The tail roller of a belt conveyor runs in two bearing blocks, each clamped to the outside of a folded steel side by two M10 x 50 screws. The side is only 6 mm thick. This part gives the screws a sound hold behind it. Nobody can reach the inside once belt and deck are on, yet the blocks are loosened whenever the belt is tensioned.

Measured from the roller's axis, the screws are 65 mm into the conveyor, 18 mm above and 18 mm below. The side begins at 45 mm. Its top is folded inward: the fold's underside is 36 mm above the axis, with an 8 mm inside radius. The block is 35 mm thick, under 2 mm washers.

When the roller is drawn in, its end passes 9 mm from the side's inner face. The belt pulls each block with up to 2.6 kN, which a separate take-up bolt carries. Quantity: 80 a year.

A fixed thread is the only choice, as no spanner can hold a nut inside. The side alone offers 6 mm, less than the 8.4 mm of a standard M10 nut. An 8 mm plate welded behind it makes 14 mm, tapped as one so that the thread runs on without a break. The screws use 50 − 35 − 2 = 13 mm of it and end just inside the plate.

The thickness is also close to its upper limit. The roller's end passes at 9 mm, so 8 mm leaves 1 mm free.

The plate is laser-cut from S235, 30 x 56 mm. Its height puts the upper edge 28 mm above the axis, just where the fold's inside radius begins, so it lies flat on the side. Each hole's centre is 10 mm from the nearest edges. In the other direction the plate starts 5 mm in from the side's end, which leaves room for a weld.

The part in OpenSCAD (millimetres):

```openscad
// Backing plate, drawn lying flat. From the roller's axis, x runs into the conveyor and y is the height.

$fn = 96;

SIDES = [-1, 1];  // below and above the roller's axis
BLOCK_SCREW_X = 65;
BLOCK_SCREW_Z = 18;
TAIL_SCREWS = [for (s = SIDES) [BLOCK_SCREW_X, s * BLOCK_SCREW_Z]];
BACKING_T = 8;
BACKING_H = 56;
TAIL_BACKING_W = 30;
eps = 0.01;

module plate(width, screws) {
    difference() {
        translate([BLOCK_SCREW_X - width / 2, -BACKING_H / 2, 0])
            cube([width, BACKING_H, BACKING_T]);
        for (p = screws)
            translate([p[0], p[1], -eps])
                cylinder(h = BACKING_T + 2 * eps, d = 10);
    }
}

plate(TAIL_BACKING_W, TAIL_SCREWS);
```
